One gear motor lifts a robot's cutter by two lead screws, and this sprocket drives both at the motor's speed through two endless 05B chains (pitch 8 mm, rollers 5, inner width 3, 8.6 over the pins). The screws' axes are 60 mm from the motor's, 65.45 degrees either side of straight ahead, and carry 11-tooth sprockets in planes 5 mm above and below this one's middle. The motor's shaft is 8 mm in diameter with a flat 1 mm deep over its last 15 mm. A base plate lies 10 mm above the sprocket's middle. The motor gives up to 1.5 N m in both directions. The drive hangs open in a wet sewer. Six sprockets are needed a year.

Equal speed means 11 teeth in both rows. The screws lie exactly two tooth pitches either side of straight ahead, so both rows can stand in line and each gap is milled through both at once.

I turn the blank from C45: two discs 32 mm across and 2.7 wide, to enter the 3 mm chain, on an 18 mm hub. The rows are 10 apart, which leaves 1.4 mm between the two chains' pins. The hub is 15 long, as long as the shaft's flat, and ends 2.5 mm below the base plate.

If one chain took the whole torque it would pull with 1.5 / 0.0142 = 106 N, which is little for these teeth. An M4 set screw between the rows bears on the flat. Its hole lies in line with a tooth, 16.4 degrees from the nearest gap. In line with a gap its key, 2 mm across flats, couldn't get past the chains: their pins lie in line with the gaps and leave only 1.4 mm. With the screw facing straight ahead, the key passes between the pins, where the two chains' plates stand 3.6 mm apart. Nickel, 10 µm thick, protects the steel from the wet.

The model, in CadQuery:

```python
"""Motor sprocket."""

import math
import cadquery as cq

CHAIN_PITCH = 8
SPROCKET_TEETH = 11
ROLLER = 5
SPROCKET_R = CHAIN_PITCH / 2 / math.sin(math.pi / SPROCKET_TEETH)
SPROCKET_LENGTH = 15
ROW_OFFSET = 5
TOOTH_WIDTH = 2.7
SPROCKET_HUB = 18
SPROCKET_TIP = 32
SPROCKET_BORE = 8


def sin(angle):
    return math.sin(math.radians(angle))


def cos(angle):
    return math.cos(math.radians(angle))


rows = (
    cq.Workplane("XY")
    .pushPoints([(0, 0, -ROW_OFFSET), (0, 0, ROW_OFFSET)])
    .cylinder(TOOTH_WIDTH, SPROCKET_TIP / 2)
    .edges("%CIRCLE")
    .chamfer(0.5)
)
sprocket = (
    cq.Workplane("XY")
    .cylinder(SPROCKET_LENGTH, SPROCKET_HUB / 2)
    .edges("%CIRCLE")
    .chamfer(0.5)
    .union(rows)
    .faces(">Z")
    .workplane(origin=(0, 0, 0))
    .hole(SPROCKET_BORE)
    .faces("<Z or >Z")
    .edges(cq.selectors.RadiusNthSelector(0))
    .chamfer(0.3)
)

seat, wrap = ROLLER / 2 + 0.15, 55
end = (SPROCKET_R - seat * cos(wrap), seat * sin(wrap))
tip = (end[0] + 4 * sin(wrap), end[1] + 4 * cos(wrap))
gap = (
    cq.Workplane("XY")
    .moveTo(*end)
    .threePointArc((SPROCKET_R - seat, 0), (end[0], -end[1]))
    .lineTo(tip[0], -tip[1])
    .lineTo(SPROCKET_TIP, 0)
    .lineTo(*tip)
    .close()
    .extrude(SPROCKET_LENGTH, both=True)
)
gaps = (
    cq.Workplane("XY")
    .polarArray(0, 0, 360, SPROCKET_TEETH)
    .eachpoint(lambda loc: gap.val().moved(loc))
)

# in line with a tooth, so that the set screw's key passes between the chains' pins
set_screw = (
    cq.Workplane("YZ")
    .circle(4 / 2)
    .extrude(SPROCKET_HUB / 2)
    .rotate((0, 0, 0), (0, 0, 1), 180 / SPROCKET_TEETH)
)

result = sprocket.cut(gaps).cut(set_screw)
```
